- In a server bezel, blocks the latch slider when a key is turned. 100,000 a year, indoors.
- Datum: x inward from the bezel's end, y up from mid-height, z back. Positions are for the locked state.
- Drive: a 2.5 mm crank pin, 6 mm from a lock axis at (47.5, −23.25), swings 90 degrees from (43.25, −27.5) to (43.25, −19). Free height there z 14.5–16.1; the lock's stub is 5.5 mm across.
- Slider: two heels, 4.8 wide, at y ±7, end at x 15.2; free, they travel to x 19.7.
- Cap: inner wall at x 23.5, cut down to z 16.5 below y −15.6 so that the bolt can pass out to the lock; screw boss 4.4 mm across at (20, −30.5).
- Free height in the cap: z 16.5–18, over a button at z 16.
- Button pins, 2 mm, at (15.5, ±24.5), travel 4.5 inward.
- Frame: bed along the lower rail from y −38.4 up.
- A thumb pushes the heels inward with 100 N, which must not reach the lock.

There is 1.5 mm of height in the cap, so the bolt is 1.2 mm C45 sheet from a progressive die, hardened and blackened. It is greased and slides 2 × 6 × sin 45° = 8.5 mm along the cap's wall.

- Two teeth, 3 mm wide, stand 0.2 mm behind the heels. The leg behind them is 0.1 mm from the wall, so a push goes straight through. On the 1.6 mm flat of each tooth's tip that is 50 / (1.6 × 1.2) = 26 MPa of bearing, and nothing reaches the lock.
- Moved 8.5 mm, one tooth stands between the heels and the other beyond them.
- The leg starts at x 20, just past the heels' full travel.
- A neck passes the screw boss, and an arm follows the rail to the lock.
- A joggle at 35 degrees drops the arm by 1.9 mm to the crank pin's level.
- The fork is 2.7 mm wide for the 2.5 mm pin, open toward the axis, and long in x because the pin also moves that way. Its prongs are 1.8 mm, 1.5 thicknesses, for clean blanking.

The part in CadQuery (millimetres):

```python
"""Lock bolt. Locked, its teeth stand square behind the slider's heels and the cap's wall backs them, so that a thumb's push never reaches the lock. It is greased."""

from math import cos, radians, sin, tan
import cadquery as cq

PLAY = 0.1
GAP = 0.2
ROOM = 0.3
LENGTH, HEIGHT, REAR = 444, 83, 20
CELL = 46.5
WEB_FRONT = 4
BLOCK, PLATE = 25.5, 2  # length of an end block, thickness of its plate
SIDE = CELL / 2 / cos(radians(30))
SEAT = REAR - PLATE
CAP = 25
WALL = 1.5
BOSS_D = 4.4
LATCH_SCREWS = [(x, s * y) for x, y in ((4.8, 33.5), (20, 30.5)) for s in (1, -1)]
STROKE, STEEL, BEND_R = 4.5, 1.2, 1.8
SLIDER_Z = SEAT - GAP - STEEL
HEEL_X = 15.2
HEEL_Y = 7
PIN_X = 15.5
PIN_D = 2
LOCK_X, LOCK_Y = LENGTH / 2 - 6.5 * SIDE, -CELL / 2
LOCK_LENGTH = 10.5
LOCK_TURN = 90
STUB_D = 5.5
CRANK_R, CRANK_D = 6, 2.5  # the cam's pin
BODY_END = WEB_FRONT + LOCK_LENGTH
FORK_Z = BODY_END + GAP
THROW = 2 * CRANK_R * sin(radians(LOCK_TURN / 2))
LEG_X, LEG_Y, TOOTH_W = (HEEL_X + STROKE + ROOM, CAP - WALL - PLAY), -28, 3
TAIL_X, TAIL_Y = PIN_X + STROKE + PIN_D / 2 + ROOM, 20
NECK_X, NECK_Y = (LATCH_SCREWS[-1][0] + BOSS_D / 2 + PLAY, BLOCK + GAP), -24.7
BOLT_ARM_Y = (-37.7, -34.4)
ELBOW_X = (37.3, 40.5)
JOGGLE_X = 28
JOGGLE = 35
FORK_X, FORK_Y = (LOCK_X - CRANK_R - 3.4, LOCK_X - STUB_D / 2 - ROOM), LOCK_Y - THROW / 2
FORK_GAP, PRONG = CRANK_D + GAP, 1.8


def rounded(corners):
    """A sketch from corners (x, y) or (x, y, radius)."""
    outline = cq.Sketch().polygon([c[:2] for c in corners + corners[:1]])
    for x, y, r in (c for c in corners if len(c) == 3):
        outline = outline.reset().vertices(cq.selectors.NearestToPointSelector((x, y, 0))).fillet(r)
    return outline.reset()


def tooth(y, root=LEG_X[0]):
    return [(LEG_X[0], y - TOOTH_W / 2, 0.6), (HEEL_X + GAP, y - TOOTH_W / 2, 0.8), (HEEL_X + GAP, y + TOOTH_W / 2, 0.6), (root, y + TOOTH_W / 2, 0.6)]


BOLT_HEAD = [*tooth(-HEEL_Y), *tooth(HEEL_Y, TAIL_X), (TAIL_X, TAIL_Y, 0.8), (LEG_X[1], TAIL_Y, 0.8)]
BOLT_FOOT = [(LEG_X[1], NECK_Y, 0.6), (NECK_X[1], NECK_Y, 1), (NECK_X[1], BOLT_ARM_Y[1], 1.2), (ELBOW_X[0], BOLT_ARM_Y[1], 1.5), (FORK_X[0], FORK_Y - FORK_GAP, 3),
             (FORK_X[0], FORK_Y + FORK_GAP / 2 + PRONG, 3), (FORK_X[1], FORK_Y + FORK_GAP / 2 + PRONG, 0.6), (FORK_X[1], FORK_Y + FORK_GAP / 2, 0.4),
             (FORK_X[0] + PRONG, FORK_Y + FORK_GAP / 2, 1.3), (FORK_X[0] + PRONG, FORK_Y - FORK_GAP / 2, 1.3), (FORK_X[1], FORK_Y - FORK_GAP / 2, 0.4),
             (FORK_X[1], FORK_Y - FORK_GAP / 2 - PRONG, 1), (ELBOW_X[1], BOLT_ARM_Y[0], 1.5), (NECK_X[0], BOLT_ARM_Y[0], 1), (NECK_X[0], LEG_Y, 0.6), (LEG_X[0], LEG_Y, 0.6)]

middle, drop = BEND_R + STEEL / 2, SLIDER_Z - FORK_Z
corner = JOGGLE_X + middle * tan(radians(JOGGLE / 2))
foot = corner + drop / tan(radians(JOGGLE))
half = STEEL / 2
lean = half * tan(radians(JOGGLE / 2))  # shift of the strip's corners from its middle line
strip = [(0, drop - half), (corner - lean, drop - half, BEND_R), (foot - lean, -half, BEND_R + STEEL), (LOCK_X, -half),
         (LOCK_X, half), (foot + lean, half, BEND_R), (corner + lean, drop + half, BEND_R + STEEL), (0, drop + half)]

outline = cq.Workplane("XY").placeSketch(rounded(BOLT_HEAD + BOLT_FOOT)).extrude(REAR)
bolt = (
    cq.Workplane("XZ", origin=(0, 0, FORK_Z + half))
    .placeSketch(rounded(strip))
    .extrude(HEIGHT, both=True)
    .intersect(outline)
)

result = bolt
```
